This part carries the complete slide of a robot's front bumper, so that it can be lined up on a bench and then bolted under the robot. 40 a year; wet grass and dirt.

Datum: x from the centreline, y rearward from the front axle, z up from the ground; mm.
- Robot: four M8 bosses at x ±108, y -155 and -35, ending at z 199.
- Four ball bush blocks, 50 x 44, hang with their seats at z 195, centred at x ±70, y -150 and -34. Each has four M5 threads, 36 x 34 apart.
- Two 16 mm rods run through them at z 176.
- Two springs, 26 outside, round the rods, and two M8 rubber stops at x ±26, z 176, bear rearward on a face at y -181.
- Two switches under z 195 at x ±20, y -27, each with two M3 screws, at x -11.1, y +5.15 and x +11.1, y -5.15 from its middle; their leads come from above.
- A flag 72 wide at z 195, narrowing to 68 at its top at z 198, comes to rest with its front at y -12 and moves rearward from there.
- Worst push along the rods: 1,080 N.

Everything hangs from one plane and pushes on one upright face, so the part is a flat plate with a flange bent down at its front. I make it from 4 mm S235, which just fills the gap between the bosses at z 199 and the bush seats at z 195. It is laser cut, bent, tapped and zinc plated. The four bush screw holes at y -167 end 3 mm from the bend, which would pull them oval, so they are drilled after bending. It is not welded, so heat can't pull the seats out of line.

The plate is 240 x 175 mm. The flange has 18 mm holes for the rods and M8 threads for the stops. The push acts 21 mm below the plate's middle: 23 N m. Counting only the 156 mm of width beside the lead window, that is 22,700 / 416 = 55 MPa.

The bush screws get 5.5 mm holes, so the blocks can settle on the rods before they are tightened. An 84 x 90 mm window lets the switch leads down, and an 84 mm wide notch at the rear clears the flag by at least 6 mm a side.

The part in FreeCAD (millimetres):

```python
"""Guide plate. Carries the whole slide, which is lined up on it at the bench; its flange seats the springs and the end stops."""

import FreeCAD as App
import Part
from FreeCAD import Vector

SIDES = (1, -1)  # left, right
DOWN = Vector(0, 0, -1)
CLEAR = {3: 3.4, 4: 4.5, 5: 5.5, 6: 6.6, 8: 9, 10: 11}  # clearance holes
THICK = 4
CARRIAGE_Y = -296
BUMPER_TRAVEL = 75
ROD_D, ROD_X, ROD_Z, GUIDE_YS = 16, 70, 176, (-150, -34)
BLOCK_L = 44
BLOCK_AXIS = 19
BLOCK_SCREWS = (36, 34)
GUIDE_Z, GUIDE_HALF, GUIDE_BOSS_X, GUIDE_BOSS_YS = ROD_Z + BLOCK_AXIS, 120, 108, (-155, -35)  # the guide plate's underside
END_STOP_L = 40
END_STOP_X = 26
GUIDE_FRONT_Y = CARRIAGE_Y + BUMPER_TRAVEL + END_STOP_L
FLAG_Y, FLAG_HALF = GUIDE_YS[1] + BLOCK_L / 2, 34
SWITCH_X = 20
SWITCH_REACH = 9
SWITCH_HOLES = [(-11.1, 5.15), (11.1, -5.15)]
STRIKER_REACH = 6  # set so that each plunger is 0.5 past its switching point
SWITCH_Y = FLAG_Y - STRIKER_REACH - SWITCH_REACH


def both(half):
    """Corners of a symmetric outline from those of its half at +x."""
    return [*half, *[(-c[0], *c[1:]) for c in reversed(half)]]


def drill(normal, d, points, reach=10):
    """Holes of diameter d, reach deep to both sides of the points."""
    return [Part.makeCylinder(d / 2, 2 * reach, Vector(*p) - normal * reach, normal) for p in points]


def panel(corners, inward):
    """Flat sheet from the corners of its outer face, as thick as inward is long; a fourth number rounds a corner."""
    points = [Vector(*c[:3]) for c in corners]
    sheet = Part.Face(Part.makePolygon(points + points[:1])).extrude(inward)
    for c, point in zip(corners, points):
        if len(c) > 3:
            middle = point + inward * 0.5
            sheet = sheet.makeFillet(c[3], [e for e in sheet.Edges if e.CenterOfMass.distanceToPoint(middle) < 1e-4])
    return sheet


def grid(x, y):
    return [(i * x / 2, j * y / 2) for j in SIDES for i in SIDES]


GUIDE_BOSSES = [(s * GUIDE_BOSS_X, y) for y in GUIDE_BOSS_YS for s in SIDES]
GUIDE_BLOCKS = [(s * ROD_X, y) for y in GUIDE_YS for s in SIDES]
GUIDE_SCREWS = [(x + u, y + v) for x, y in GUIDE_BLOCKS for u, v in grid(*BLOCK_SCREWS)]

top, front, rear, notch = GUIDE_Z + THICK, GUIDE_FRONT_Y, FLAG_Y + 6, FLAG_HALF + 8
bend_r = 2 * THICK  # outside radius of the bend

# Top sheet, flange and the bend between them
sheet = panel(both([(GUIDE_HALF, front + bend_r, top), (GUIDE_HALF, rear, top, 8), (notch, rear, top, 2), (notch, FLAG_Y - 2, top, 2)]),
              DOWN * THICK)
flange = panel(both([(GUIDE_HALF, front, top - bend_r), (GUIDE_HALF, front, ROD_Z, 8), (ROD_X + 20, front, ROD_Z - 17, 8)]),
               Vector(0, THICK, 0))
section = panel_edge = Part.Face(Part.makePolygon([
    Vector(-GUIDE_HALF, front + bend_r, GUIDE_Z),
    Vector(GUIDE_HALF, front + bend_r, GUIDE_Z),
    Vector(GUIDE_HALF, front + bend_r, top),
    Vector(-GUIDE_HALF, front + bend_r, top),
    Vector(-GUIDE_HALF, front + bend_r, GUIDE_Z),
]))
bend = section.revolve(Vector(0, front + bend_r, top - bend_r), Vector(1, 0, 0), 90)
plate = sheet.fuse([flange, bend]).removeSplitter()

up, forward = Vector(0, 0, 1), Vector(0, -1, 0)
holes = drill(up, CLEAR[5], [(x, y, top) for x, y in GUIDE_SCREWS], 5)
holes += drill(up, CLEAR[8], [(x, y, top) for x, y in GUIDE_BOSSES], 5)
holes += drill(up, 3, [(s * SWITCH_X + x, SWITCH_Y + y, top) for s in SIDES for x, y in SWITCH_HOLES], 5)
holes += drill(forward, ROD_D + 2, [(s * ROD_X, front, ROD_Z) for s in SIDES], 5)
holes += drill(forward, 8, [(s * END_STOP_X, front, ROD_Z) for s in SIDES], 5)

# the switches' leads come down through here
window = Part.makeBox(2 * notch, 90, 3 * THICK, Vector(-notch, sum(GUIDE_YS) / 2 - 12 - 45, GUIDE_Z - THICK))
window = window.makeFillet(12, [e for e in window.Edges if e.BoundBox.ZLength > THICK])

result = plate.cut(holes + [window])
Part.show(result)
```
